In a hand-tightened drill chuck, a nut pushes back with up to 5 kN while it turns. Twenty-four 3 mm balls carry that push, and we need the stationary race behind them.

Take the body's flange face as datum. The flange is a soft steel annulus reaching 32.5 mm across, with a 28.8 mm spigot standing 1.45 mm proud of it. The balls run on a 31 mm circle with their centres 2.95 mm above the flange. The nut's track bears on them 15 degrees off the axis, from the inside, so this race must answer from the outside and keep the nut centred.

The ball cage's underside is 2.15 mm above the flange. Outside, stay within the sleeve's 38.5 mm bore. The race is greased, with some dust. 100,000 a year.

Each ball carries 5,000 / 24 / cos 15° = 216 N on a tiny spot. The soft flange can't take that, so the race is a separate ring of O1 at 60 HRC. At this volume a flat ring is cheapest blanked from strip, then hardened and ground on both faces and in the track.

It is 1.8 mm thick. The track is 0.35 mm deep and leaves 1.45 mm under the balls. Its radius is 1.6 mm against the ball's 1.5, close enough to spread the load. The arc is placed so that the balls bear 15 degrees outwards, which centres them. Inwards the track runs out open, so the grinding wheel has a free side.

The bore is 29 mm, 0.2 mm over the spigot. The outside is 35.5 mm. The balls press at about 15.9 mm radius, close to the flange's edge at 16.25 mm, so the ring bears hardest there.

The part in CadQuery (millimetres):

```python
"""Thrust ring."""

import math

import cadquery as cq

BALL_D = 3
BALL_CIRCLE = 31
TRACK_R, TRACK_DEPTH, CONTACT = 1.6, 0.35, 15  # ground tracks, a cup on the ring and a cone on the nut; the balls bear so far off the axis
THRUST_D, THRUST_BORE, THRUST_T = 35.5, 29, 1.8
TRACK_X = BALL_CIRCLE / 2 - (TRACK_R - BALL_D / 2) * math.sin(math.radians(CONTACT))  # radius to the centre of the cup's arc
TRACK_RUN = math.sqrt(TRACK_R**2 - (TRACK_R - TRACK_DEPTH) ** 2)  # from there out to the track's rim

ring = (
    cq.Workplane("XZ")
    .moveTo(THRUST_BORE / 2, 0)
    .lineTo(THRUST_BORE / 2, THRUST_T - TRACK_DEPTH)
    .lineTo(TRACK_X, THRUST_T - TRACK_DEPTH)
    .tangentArcPoint((TRACK_RUN, TRACK_DEPTH))  # the ball track, open inward
    .lineTo(THRUST_D / 2, THRUST_T)
    .lineTo(THRUST_D / 2, 0)
    .close()
    .revolve(360, (0, 0, 0), (0, 1, 0))
)

result = ring
```
